- The moving platform of a delta robot: hangs on six rods and carries the drive that turns the tool.
- Datum: tool axis, and the plane of the ball joints.
- Rods: three pairs at 120°, 60 mm from the axis, balls 80 mm apart. Each ball stud has an M10 × 18 mm shank and seats 17 mm from its ball.
- Reducer on top: foot 8 mm above the plane, 35 mm pilot, four M3 screws on 50 mm.
- Tool flange below: runs in a 30 × 42 × 7 bearing, lower face 18.5 mm under the plane. Its clamp screw, 4 mm under the plane and 10 mm beside the axis, needs a 3 mm key from the side; a 3 mm pin must lock it for zeroing.
- Vacuum: 8 mm hose in, elbow out, both G1/8. The cables need an M4 clip.
- Load: up to 0.97 kN per ball and 18 N m about the axis with every move; 2.1 kN per ball in a fault. Every gram is accelerated at 2 g.
- 120 a year.

Low weight and a true tool axis pull the same way: one piece, milled from 6061-T6 plate, with reducer pilot and bearing seat bored in one set-up.

A 60 mm hub carries the drive. Three arms 46 mm wide end in bars 16 mm thick that take the studs; the width follows from 80 − 2 × 17. A 34 mm window lightens each arm and leaves two legs of 6 × 16 mm.

Those legs bend to and fro with each move, most of all at the hub. Window corners there have an 8 mm radius, against 3.5 mm at the bar. I estimate about 70 MPa of alternating stress, which leaves little margin and needs a test.

A 52 mm boss reaches 19 mm under the ball plane and holds the bearing in a sliding 42.01 mm seat, so it carries tilt but no thrust.

An ear between two arms holds both G1/8 ports, joined by a 4 mm passage, and the clip's thread. Side holes of 4.5 and 3 mm let in the key and the zeroing pin.

The part in CadQuery (millimetres):

```python
"""Platform."""

import math
import cadquery as cq

LIMBS = (0, 120, 240)  # front, right and rear limb
PLATFORM_R = 60
TIP_W = 46
STUD_THREAD = 10
STUD_CORE = 8.5
PLATFORM_T, PLATFORM_HUB, PLATFORM_BORE, BAR_ROUND = 16, 60, 35, 6
WINDOW_FROM, WINDOW_W, PLATFORM_FILLET = 29, 34, 3.5
WINDOW_ROOT_R = 8  # a window's corners at the hub, where the legs beside it bend to and fro with each move
EAR_W, EAR_END, AIR_PORT_R, AIR_WAY, EAR_CLIP_AT = 28, 62, 42, 4, (4, 52)  # the ear between the right and the rear limb
BOSS_D, BOSS_END = 52, -19
TOOL_BEARING, TOOL_BEARING_Z, TOOL_BEARING_FIT, TOOL_BEARING_FLOAT = (30, 42, 7), -18.5, 0.01, 0.5  # tight on the flange, sliding in the boss
WRIST_TURN = LIMBS[1]
WRIST_PCD = 50
FLANGE_TURN = 45
CLAMP_SCREW_X = 10
CLAMP_SCREW_Z = -4
CLAMP_KEY_HOLE = 4.5
TOOL_MASTER_D = 3
TOOL_MASTER_Z = -4.5
TOOL_MASTER_ANGLE = 210
G18_D = 9.73
G18_CORE = 8.8
G18_PITCH = 0.907
EAR_CLIP_X = 13
PITCH = {3: 0.5, 4: 0.7, 5: 0.8, 6: 1, 8: 1.25, 10: 1.5, 12: 1.75}
THREAD_DEPTH = {"stud": 20.5, "wrist": 7, "port": 8}
LEAD_IN = 0.5
SEAT_PLAY = 0.03


def polar(radius, angle):
    return radius * math.cos(math.radians(angle)), radius * math.sin(math.radians(angle))


def facing(origin, outward):
    return cq.Workplane(cq.Plane(origin=origin, normal=outward))


def turned(body, angle):
    return body.rotate((0, 0, 0), (0, 0, 1), angle)


def bore(place, d, depth):
    return place.circle(d / 2).extrude(-depth)


def tapped(place, d, depth):
    """A blind thread, drilled three pitches deeper."""
    return bore(place, d, depth).union(bore(place, round(d - PITCH[d], 1), depth + 3 * PITCH[d]))


PLATFORM_OUT = PLATFORM_R + PLATFORM_T / 2
WINDOW_END = PLATFORM_OUT - PLATFORM_T
EAR_SCREW = (EAR_CLIP_AT[0] - EAR_CLIP_X, EAR_CLIP_AT[1])
PORT_CORE_H = THREAD_DEPTH["port"] + 3 * G18_PITCH
TOOL_SEAT_D, TOOL_SEAT_H = TOOL_BEARING[1] + TOOL_BEARING_FIT, TOOL_BEARING_Z + TOOL_BEARING[2] + TOOL_BEARING_FLOAT - BOSS_END

# hub, limbs and ear
limb = (
    cq.Workplane("XY")
    .box(TIP_W, PLATFORM_OUT, PLATFORM_T)
    .translate((0, -PLATFORM_OUT / 2, 0))
    .edges("|X and <Y")
    .fillet(BAR_ROUND)
)
ear = (
    cq.Workplane("XY")
    .box(EAR_W, EAR_END, PLATFORM_T)
    .translate((0, EAR_END / 2, 0))
    .edges("|Z")
    .fillet(PLATFORM_FILLET)
)
platform = cq.Workplane("XY").circle(PLATFORM_HUB / 2).extrude(PLATFORM_T / 2, both=True)
for a in LIMBS:
    platform = platform.union(turned(limb, a))
platform = (
    platform.union(ear)
    .edges("|Z")
    .filter(lambda e: math.hypot(e.Center().x, e.Center().y) < AIR_PORT_R - 1)
    .fillet(PLATFORM_FILLET)
)

# windows
window = (
    cq.Workplane("XY")
    .box(WINDOW_W, WINDOW_END - WINDOW_FROM, PLATFORM_T)
    .translate((0, -(WINDOW_FROM + WINDOW_END) / 2, 0))
    .edges("|Z and >Y")
    .fillet(WINDOW_ROOT_R)
    .edges("|Z and <Y")
    .fillet(PLATFORM_FILLET)
)
for a in LIMBS:
    platform = platform.cut(turned(window, a))

# boss, with the wrist's seat above and the tool bearing's below
top = cq.Workplane("XY", origin=(0, 0, PLATFORM_T / 2))
platform = (
    platform.union(cq.Workplane("XY").circle(BOSS_D / 2).extrude(BOSS_END))
    .cut(bore(top, PLATFORM_BORE + SEAT_PLAY, PLATFORM_T / 2 - BOSS_END))
    .faces(">Z")
    .edges(cq.selectors.NearestToPointSelector((0, 0, PLATFORM_T / 2)))
    .chamfer(LEAD_IN)
    .cut(bore(facing((0, 0, BOSS_END), (0, 0, -1)), TOOL_SEAT_D, TOOL_SEAT_H))
    .faces("<Z")
    .edges(cq.selectors.RadiusNthSelector(0))
    .chamfer(LEAD_IN)
)

# wrist screws and ear screw
platform = platform.cut(
    tapped(top.polarArray(WRIST_PCD / 2, WRIST_TURN, 360, 4), 3, THREAD_DEPTH["wrist"])
).cut(bore(top.pushPoints([EAR_SCREW]), 4, PLATFORM_T))

# air ports and the way between them
for origin, outward in (((0, EAR_END, 0), (0, 1, 0)), ((0, AIR_PORT_R, -PLATFORM_T / 2), (0, 0, -1))):
    platform = platform.cut(bore(facing(origin, outward), G18_D, THREAD_DEPTH["port"]))
    platform = platform.cut(bore(facing(origin, outward), G18_CORE, PORT_CORE_H))
air_crossing = facing((0, EAR_END, (G18_CORE - AIR_WAY) / 2), (0, 1, 0))
platform = platform.cut(bore(air_crossing, AIR_WAY, EAR_END - AIR_PORT_R))

# key hole of the clamp screw
key_hole = facing((CLAMP_SCREW_X, -PLATFORM_HUB / 2, CLAMP_SCREW_Z), (0, -1, 0))
platform = platform.cut(turned(bore(key_hole, CLAMP_KEY_HOLE, PLATFORM_HUB / 2), FLANGE_TURN))

# where the tool's zeroing pin enters
tool_master = facing((*polar(PLATFORM_HUB / 2, TOOL_MASTER_ANGLE), TOOL_MASTER_Z), (*polar(1, TOOL_MASTER_ANGLE), 0))
platform = platform.cut(bore(tool_master, TOOL_MASTER_D, PLATFORM_HUB / 2))

# stud seats at both ends of each bar
studs = bore(facing((TIP_W / 2, -PLATFORM_R, 0), (1, 0, 0)), STUD_CORE, TIP_W)
for s in (-1, 1):
    studs = studs.union(bore(facing((s * TIP_W / 2, -PLATFORM_R, 0), (s, 0, 0)), STUD_THREAD, THREAD_DEPTH["stud"]))
for a in LIMBS:
    platform = platform.cut(turned(studs, a))

result = platform
```
